- Stiffens the top of a two-column hanger against sideways load, together with a crosspiece above it.
- Columns: 50.8 mm square with 6 mm corner radii, inner faces 157.2 mm apart.
- Datum: the hinge line at the foot of the hanger. The crosspiece's middle is 648 mm above it and its underside 616 mm.
- This part's middle should lie 581 mm above the hinge line.
- Load: a pane gripped off centre makes the lifter hang askew, which puts 0.85 kN sideways on the hinge line, shared by both columns.
- Outdoors; 40 a year.

Half of the sideways force bends each column: 0.425 kN × 581 mm = 247 N·m. Both columns sway the same way, so the rails between them have to resist by bending, which asks for height.

A flat plate on edge does this. It is cut by laser from 9.53 mm S355, 157.2 mm long to meet both columns and 50 mm high. The upper corners are chamfered by 12 mm, so the ends are 38 mm high. Even if the plate took the whole moment without the crosspiece, they would see 247 N·m / 2,290 mm³ = 108 MPa. About 10 mm stay free below the crosspiece.

The model, in build123d:

```python
"""Web. The origin is the middle of its lower edge, 556 mm above the hinge line; x runs from column to column, y up, z through the thickness."""

from build123d import *

PLATE = 9.53
SOCKET = 50.8
UPRIGHT_X = 104
CLEAR_SPAN = 2 * UPRIGHT_X - SOCKET
WEB_H = 50
CUT = Mode.SUBTRACT


def pilot(d):
    return round(round(2 * d) / 2 - (0.5 if d > 13 else 0.2), 1)


def spin(profile, plane=Plane.XY, mode=Mode.ADD):
    """Revolves (diameter, z) corners about the plane's normal."""
    with BuildSketch(Plane(plane.origin, plane.x_dir, -plane.y_dir), mode=Mode.PRIVATE) as section:
        Polygon(*[(d / 2, z) for d, z in profile], align=None)
    revolve(section.sketch, Axis(plane.origin, plane.z_dir), mode=mode)


def drill(holes):
    for hole in holes:
        mouth = [(hole.d, 0)]
        if hole.tap:
            mouth = [(hole.d, hole.tap_depth), (hole.tap, hole.tap_depth), (hole.tap, 0)]
        if hole.sink:
            mouth = [(hole.d, (hole.sink - hole.d) / 2), (hole.sink, 0)]
        d = pilot(hole.d) if hole.ream else hole.d
        if hole.ream:
            mouth = [(hole.d, hole.depth), *mouth]
        spin([(0, 0), (0, hole.depth + 0.3 * d), (d, hole.depth), *mouth], Plane(hole.at, z_dir=hole.along), CUT)


def web_outline():
    with BuildSketch() as outline:
        Rectangle(CLEAR_SPAN, WEB_H, align=(Align.CENTER, Align.MIN))
        chamfer(outline.vertices().group_by(Axis.Y)[-1], 12)
    return outline.sketch


outline = web_outline()
thickness = PLATE
holes = ()

with BuildPart() as part:
    extrude(outline, thickness)
    drill(holes)

result = part.part
```
